- Closes off a small motor that sticks out of the right side of a ball launcher's head; people turn the head by hand and will grip it here.
- Datum: outlet axis in the head's middle plane, where the head's tilt axis crosses it. Points are (forward, up), the third size is outward.
- Head's side: 34 out at the axis' height, leaning in to 20.5 at 90 up; it widens by 5 towards the rear, from 96 to 17 forward.
- Motor: 27.7 mm can on (62, 43), its terminals ending 46.6 out.
- Two 2.9 x 13 mm tapping screws come through the head's wall from inside, at (77, 27.5) and (47, 27.5), heads seated 27 out.
- A 2.8 mm cord arrives from the rear, 34 up.
- The motor gives off up to 8 W.
- Above and below the motor the head's wall has an opening about 12 mm long, which leaves about 4 mm beside the can. Through these the throwing wheel in the head fans air round the motor.
- 3,000 a year.

Hands will hold this cover, so it is a smooth ABS shell with 2.5 mm walls, edges rounded to 3.5 mm and no screw heads outside. The screws arrive from inside the head and cut into two blind bosses with 2.4 mm holes.

It is kept as small as the motor allows. The outer face is about 50 mm out, which leaves under 1 mm over the terminals, and the front slopes back so that it doesn't catch. The sides have 3° of draft, enough for a textured mould.

The edge follows the head's leaning and widening side, so the cover sits down all round without a lip. At the rear a notch 5 mm high lets the cord in.

Apart from that notch the cover is closed. That keeps fingers out, and dust from outside, but little heat leaves through the plastic: the cover has about 50 cm² of surface, and at 10 W/m²K that sheds only 2 W when it is 40 K warmer than the room. The other 6 W has to leave through the head and with the air that the wheel fans through the two openings. How well that works isn't known, so the temperatures of the motor and of the cover's outside, where hands grip it, are to be tested.

The model, in CadQuery:

```python
"""Motor cover. x points outward, y to the rear and z up, so sizes forward of the datum are negative in y."""

import math
import cadquery as cq

WALL = 2.5
DRAFT = 0.6
PILOT = {2.2: 1.75, 2.9: 2.3, 3.5: 2.8}
HEAD_Y = (-95, -18)
HEAD_SIDE = [(-95, -37), (-27, -37), (-18, -30), (-18, 45), (-45, 73), (-95, 73)]
HEAD_FRONT, HEAD_FLARE = [(-5, -55), (21, -55), (34, 0), (20.5, 90), (-5, 90)], 5
BULGE_SIDE = [(-98, -10), (-38, -10), (-38, 55), (-47, 65), (-77, 65), (-98, 44)]
BULGE_FRONT, BULGE_PLAN = [(10, -8), (26, -8), (50, 28), (49.6, 75), (10, 75)], [(10, -93), (55, -79), (55, -30), (10, -30)]
COVER_SCREWS = [(-77, 27.5), (-47, 27.5)]


def outline(corners, grow=0):
    """The counterclockwise corners, offset outward by grow."""
    points = [cq.Vector(*c) for c in corners]
    grown = []
    for k, point in enumerate(points):
        come = (point - points[k - 1]).normalized()
        go = (points[(k + 1) % len(points)] - point).normalized()
        mitre = cq.Vector(come.y + go.y, -come.x - go.x) * (1 / (1 + come.dot(go)))
        tip = point + mitre * grow
        grown.append((tip.x, tip.y))
    return grown


def prism(corners, a, b, draft, grow=0):
    """The side outline extruded from x = a to b; it narrows toward b by the draft."""
    return (
        cq.Workplane("YZ", origin=(a, 0, 0))
        .polyline(outline(corners, grow)).close()
        .workplane(offset=b - a)
        .polyline(outline(corners, grow - (b - a) * math.tan(math.radians(draft)))).close()
        .loft(ruled=True)
    )


def pegs(d, a, b, draft):
    """Round features of diameter d at x = a, one per cover screw; they narrow toward b by the draft."""
    length = b - a
    cone = cq.Solid.makeCone(d / 2, d / 2 - length * math.tan(math.radians(draft)), length)
    return (
        cq.Workplane("YZ", origin=(a, 0, 0))
        .pushPoints(COVER_SCREWS)
        .eachpoint(lambda loc: cone.moved(loc), True)
    )


def head_form():
    flared = [(u + HEAD_FLARE * (u > 0), v) for u, v in HEAD_FRONT]
    y0, y1 = HEAD_Y[0] - 1, HEAD_Y[1] + 1
    front = (
        cq.Workplane("XZ", origin=(0, y0, 0))
        .polyline(HEAD_FRONT).close()
        .workplane(offset=y0 - y1)
        .polyline(flared).close()
        .loft(ruled=True)
    )
    # all edges are rounded but those of the open side
    return front.intersect(prism(HEAD_SIDE, 0, 60, DRAFT)).edges("not <X").fillet(4.5)


def bulge_form(grow=0):
    front = cq.Workplane("XZ", origin=(0, -30, 0)).polyline(outline(BULGE_FRONT, grow)).close().extrude(75)
    plan = cq.Workplane("XY", origin=(0, 0, -20)).polyline(outline(BULGE_PLAN, grow)).close().extrude(100)
    # all edges are rounded but those of the open side
    return (
        prism(BULGE_SIDE, 15, 60, 3, grow)
        .intersect(front)
        .intersect(plan)
        .edges("not <X")
        .fillet(3.5 + grow)
    )


cord_notch = prism([(-45, 31.5), (-34, 31.5), (-34, 36.5), (-45, 36.5)], 25, 39, 1)

# The cavity leaves the screw bosses standing
cavity = bulge_form(-WALL).cut(pegs(5.8, 25, 52, -DRAFT))

# The cored holes in which the tapping screws cut their threads
pilots = pegs(PILOT[2.9] + 0.1, 29, 44, DRAFT)

result = bulge_form().cut(cavity).cut(head_form()).cut(cord_notch).cut(pilots)
```
